We need 48 pinions a year to turn heavy rotary tables, two to each table. Measured up from the gearmotor's flange, the pinion sits on a 55 mm shaft between a collar that ends at 35 mm and the shaft's end at 105 mm, with a key 16 mm wide that stands 4 mm proud from 40 to 100 mm; it meshes over that same height with a nitrided ring gear of module 8 and 150 teeth, whose axis is 672 mm away. The motor gives 1,045 N m, twice that at its peak, the table turns at no more than 2 rpm, and oil from the table's bearing wets the teeth.

With module 8 and 672 mm between the axes, the pinion gets 2 x 672 / 8 - 150 = 18 teeth, just enough to avoid undercut at 20 degrees. It fills the 70 mm between collar and shaft end.

At its peak the motor puts 2,090 N m / 0.072 m = 29 kN on the teeth, and each pinion tooth meshes about four times as often as one on the ring, which meets both pinions. So the pinion is case-hardened 16MnCr5. It is turned, hobbed and broached first, and its bore is ground after hardening. At 17 rpm the teeth pass at only 0.13 m/s, so the flanks stay as hobbed.

The bore is 0.04 mm under the shaft's size, a press fit that leaves no play when the drive reverses. Even if the key took the whole peak alone, its flank would see 76 kN / (60 x 4 mm) = 317 N/mm2. About 30 mm of steel remains between keyway and tooth root, and the keyway's corners have a radius of 0.5 mm.

CAD program (CadQuery, mm):

```python
"""Table pinion."""

import math
import cadquery as cq


def spread(first, last, count):
    return [first + (last - first) * k / (count - 1) for k in range(count)]


PRESS = 0.04
BACKLASH = 0.04  # by which a tooth is thin, in modules
GEARMOTOR_SHAFT = 55
GEARMOTOR_SHAFT_L = 105
GEARMOTOR_KEY = (16, 4.3)
GEARMOTOR_COLLAR = (21, 35)  # a table's pinion is pressed up to it
ROOT_R = 0.5
B_MODULE = 8
B_PINION_TEETH = 18


def tooth_curves(module, count):
    """Half an involute tooth of 20 degrees as (radius, half angle): its root as the hob's corner leaves it, and its flank."""
    pitch, lean = module * count / 2, math.tan(math.radians(20))
    base, root, tip = pitch * math.cos(math.radians(20)), pitch - 1.25 * module, pitch + module
    thick, corner = (math.pi / 2 - BACKLASH) / count, 0.2 * module
    involute = lambda r: math.tan(math.acos(base / r)) - math.acos(base / r)
    foot = []
    for slope in map(math.radians, (0, 20, 40, 55, 64, 70)):
        rolled = (pitch - root - corner) * math.tan(slope)
        u, v = root + corner * (1 - math.cos(slope)), rolled + corner * math.sin(slope)
        foot.append((math.hypot(u, v), thick + ((pitch - root) * lean + corner * math.tan(math.radians(35)) + rolled) / pitch - math.atan(v / u)))
    flank = foot[-1:] + [(r, thick + involute(pitch) - involute(r)) for r in spread(foot[-1][0], tip, 6)[1:]]
    return foot, flank


def teeth(module, count, span, phase=0):
    """A toothed disc about z; a tooth lies on +x, turned on by phase pitches."""
    foot, flank = tooth_curves(module, count)
    step = 2 * math.pi / count
    root, toe = foot[0]
    tip, land = flank[-1]
    point = lambda r, a: (r * math.cos(a), r * math.sin(a))

    profile = cq.Workplane("XY", origin=(0, 0, span[0])).moveTo(*point(root, phase * step - toe))
    for k in range(count):
        a = (k + phase) * step
        if k:
            profile = profile.lineTo(*point(root, a - toe))
        profile = (
            profile
            .spline([point(r, a - half) for r, half in foot[1:]], includeCurrent=True)
            .spline([point(r, a - half) for r, half in flank[1:]], includeCurrent=True)
            .threePointArc(point(tip, a), point(tip, a + land))
            .spline([point(r, a + half) for r, half in flank[-2::-1]], includeCurrent=True)
            .spline([point(r, a + half) for r, half in foot[-2::-1]], includeCurrent=True)
        )
    return profile.close().extrude(span[1] - span[0])


def keyed_bore(d, width, depth, span):
    """A bore about z with a DIN 6885 keyway toward +y."""
    length, reach = span[1] - span[0], d / 2 + depth
    keyway = (
        cq.Workplane("XY", origin=(0, reach / 2, span[0]))
        .rect(width, reach)
        .extrude(length)
        .edges("|Z")
        .fillet(ROOT_R)
    )
    return cq.Workplane("XY", origin=(0, 0, span[0])).circle(d / 2).extrude(length).union(keyway)


span = (GEARMOTOR_COLLAR[1], GEARMOTOR_SHAFT_L)
pinion = teeth(B_MODULE, B_PINION_TEETH, span, 0.5).cut(
    keyed_bore(GEARMOTOR_SHAFT - PRESS, *GEARMOTOR_KEY, span)
)

result = pinion
```
